- Job: the lower cooking vessel of a contact grill. It lifts straight up by hand, is washed in a sink, and carries 3 kg of food at about 220 °C.
- Datum: centre of the pan, z 0 at the shut lid's flange, which rests on the rim. Dimensions in mm, y rearward.
- Heating plate below: flat, 180 square, top at z −27. All heat from below comes through it; the lid has a 700 W heater of its own.
- Surrounding frame: opening 216.6 square at z −4.2, walls 12° inward. It has a rear gap 48.8 wide down to z −9.5, and a notch 6.6 wide at x 62, to y 113, down to z −13, for showing a wrong seat.
- Finger recesses in the frame at both sides, 54 wide at the bottom.
- Lid: a border 206 square hangs 11 into the vessel; a drain channel 36 wide and 5.5 deep runs out to the rear.
- The open lid stands at y 138.
- Overall width at most 270. Yearly need: 100,000.

Heat has to spread from a 180 mm plate into a wider floor, so I cast the pan in aluminium A380 with 2 mm walls. The sprue sits in the middle of the underside and goes when that face is machined flat for contact with the plate. A PTFE coating makes it easy to wash.

The mouth is 212 mm square, 3 mm clear of the lid's border at the rim and about 2.4 mm at the border's lower edge, and the bowl is 25 mm deep. Its 12 degree walls match the frame and guide the pan in. The floor carries 12 × 12 low pyramids, 1.2 mm high, so fat can lie between the points under the food.

The rim is 3.3 mm thick, with tabs reaching 6.5 mm further out over the finger recesses. A rear trough, 6.5 mm deep, clears the lid's channel and falls toward the bowl. It ends at y 136, so the pan rises past the open lid. The 9 mm lug fits only the rear notch.

CAD program (FreeCAD, mm):

```python
"""Pan. The top of its rim lies at z 74 here, so the brief's z is this z less 74; x and y are the same."""

from math import cos, degrees, radians, tan

import FreeCAD as App
import Part
from FreeCAD import Vector

CAST_DRAFT = 3
CORNER = 77  # centre of all the concentric corners, in x and y
CAST_WALL, ROOT_R = 2, 0.8
RIM_Z, RIM_T, PAN_HALF = 74, 3.3, 115.5
MOUTH_HALF, PAN_DEPTH, PAN_SLOPE, PAN_FILLET = 106, 25, 12, 6
TAB_X, TAB_TIP, TAB_ROOT = 122, 21, 30
TROUGH_HALF, TROUGH_WALL, TROUGH_END, TROUGH_DEPTH, TROUGH_FALL = 20, 3, 136, 6.5, 1.5  # ends in front of the open lid
KEY_X, KEY_W, KEY_END, KEY_H = 62, 3, 111.5, 9  # under the rear rim, so that the pan seats one way only
FACETS, FACET, FACET_H = 12, 15, 1.2


def facing(face, way):
    """The face, with its normal turned to the given side."""
    u0, u1, v0, v1 = face.ParameterRange
    normal = face.normalAt((u0 + u1) / 2, (v0 + v1) / 2)
    return face if normal.dot(way) > 0 else face.reversed()


def drafted(corners, z0, z1, draft):
    """A solid on a counterclockwise outline of (x, y, radius) at z0, that narrows by its draft toward z1.

    Only inward corners may have a radius of 0; they open into a cone.
    """
    points = [Vector(x, y, 0) for x, y, r in corners]
    up = Vector(0, 0, 1)
    bends = []  # centre, inward normals before and after, radius (negative at inward corners)
    for i, (x, y, r) in enumerate(corners):
        before = (points[i] - points[i - 1]).normalize()
        after = (points[(i + 1) % len(points)] - points[i]).normalize()
        m, n = up.cross(before), up.cross(after)
        if before.cross(after).z < 0:
            r = -r
        bends.append((points[i] + (m + n) * (r / (1 + before.dot(after))), m, n, r))

    # start, middle and end of each corner's arc, at both levels
    levels = []
    for z, inset in ((z0, 0), (z1, abs(z1 - z0) * tan(radians(draft)))):
        levels.append([
            [centre - d * (r - inset) + Vector(0, 0, z) for d in (m, (m + n).normalize(), n)]
            for centre, m, n, r in bends
        ])

    ends = []
    for arcs, way in zip(levels, (z0 - z1, z1 - z0)):
        edges = []
        for i, (start, middle, end) in enumerate(arcs):
            edges.append(Part.makeLine(arcs[i - 1][2], start))
            if start.distanceToPoint(end) > 1e-6:
                edges.append(Part.Arc(start, middle, end).toShape())
        ends.append(facing(Part.Face(Part.Wire(edges)), Vector(0, 0, way)))

    foot, head = levels
    sides = []
    for i, (centre, m, n, r) in enumerate(bends):
        a, b, c, d = foot[i - 1][2], foot[i][0], head[i][0], head[i - 1][2]
        wall = Part.Face(Part.makePolygon([a, b, c, d, a]))
        bend = Part.makeLine(b, c).revolve(centre, m.cross(n), degrees(m.getAngle(n)))
        sides += [facing(wall, m * -1), facing(bend, (m + n) * -1)]
    return Part.makeSolid(Part.Shell([ends[0]] + sides + [ends[1]]))


def span(x0, x1, y0, y1, z0, z1, r, draft=CAST_DRAFT):
    """A rounded block that goes down from z0 and narrows by its draft toward z1."""
    return drafted([(x0, y0, r), (x1, y0, r), (x1, y1, r), (x0, y1, r)], z0, z1, draft)


def edges_at(shape, z, half=TROUGH_END + 1):
    """The edges that lie at z, no further out than half in x and y."""
    return [
        e for e in shape.Edges
        if all(abs(v.Z - z) < 0.1 and max(abs(v.X), abs(v.Y)) < half for v in e.Vertexes)
    ]


def square(half, z0, z1, draft, edge):
    """The grill's rounded square, with its far edge rounded."""
    body = span(-half, half, -half, half, z0, z1, half - CORNER, draft)
    return body.makeFillet(edge, edges_at(body, z1))


def pan_bowl(wall):
    body = square(MOUTH_HALF + wall / cos(radians(PAN_SLOPE)), RIM_Z, RIM_Z - PAN_DEPTH - wall, PAN_SLOPE, PAN_FILLET + wall)
    if wall:
        # stop 1 mm below the top of the rim
        body = body.cut(Part.makeBox(3 * PAN_HALF, 3 * PAN_HALF, 2, Vector(-1.5 * PAN_HALF, -1.5 * PAN_HALF, RIM_Z - 1)))
    return body


def pan_trough():
    """The shut lid's channel lies in it; it falls toward the bowl."""
    body = span(-TROUGH_HALF, TROUGH_HALF, -10, TROUGH_END - MOUTH_HALF - TROUGH_WALL, 1, -TROUGH_DEPTH, 2, 5)
    return body.rotated(Vector(0, 0, 0), Vector(1, 0, 0), TROUGH_FALL).translated(Vector(0, MOUTH_HALF, RIM_Z))


def pan_key():
    """A sharp-edged wedge, drafted on all four sides."""
    x0, x1, y0, y1 = KEY_X - KEY_W / 2, KEY_X + KEY_W / 2, MOUTH_HALF - 6, KEY_END
    inset = KEY_H * tan(radians(CAST_DRAFT))
    body = Part.makeWedge(x0, 0, y0, y0 + inset, x0 + inset, x1, KEY_H, y1, y1 - inset, x1 - inset)
    return body.rotated(Vector(0, 0, 0), Vector(1, 0, 0), -90).translated(Vector(0, 0, under))


under, trough = RIM_Z - RIM_T, TROUGH_HALF + TROUGH_WALL
bowl_half = MOUTH_HALF + 3  # takes in the bowl's edges, but not the rim's
right = [
    (PAN_HALF, -PAN_HALF, PAN_HALF - CORNER),
    (PAN_HALF, -TAB_ROOT, 8),
    (TAB_X, -TAB_TIP, 8),
    (TAB_X, TAB_TIP, 8),
    (PAN_HALF, TAB_ROOT, 8),
    (PAN_HALF, PAN_HALF, PAN_HALF - CORNER),
    (trough, PAN_HALF, 0),
    (trough, TROUGH_END, 4),
]
rim = drafted(right + [(-x, y, r) for x, y, r in reversed(right)], under, RIM_Z, 5)

pan = rim.makeFillet(1, edges_at(rim, RIM_Z))
pan = pan.fuse(pan_bowl(CAST_WALL)).removeSplitter()
pan = pan.makeFillet(ROOT_R, edges_at(pan, under, bowl_half))
pan = pan.fuse(span(-trough, trough, MOUTH_HALF - 6, TROUGH_END, under, RIM_Z - TROUGH_DEPTH - CAST_WALL, 4)).removeSplitter()
pan = pan.fuse(pan_key()).removeSplitter()
pan = pan.cut(pan_bowl(0)).removeSplitter()
pan = pan.makeFillet(1.5, edges_at(pan, RIM_Z, bowl_half))
pan = pan.cut(pan_trough()).removeSplitter()

# diamond floor
diamond = Part.makeWedge(
    -FACET / 2, 0, -FACET / 2, 0, 0,
    FACET / 2, FACET_H, FACET / 2, 0, 0,
).rotated(Vector(0, 0, 0), Vector(1, 0, 0), 90)
steps = [(i - (FACETS - 1) / 2) * FACET for i in range(FACETS)]
diamonds = [diamond.translated(Vector(x, y, RIM_Z - PAN_DEPTH)) for x in steps for y in steps]

result = pan.fuse(diamonds).removeSplitter()
Part.show(result)
```
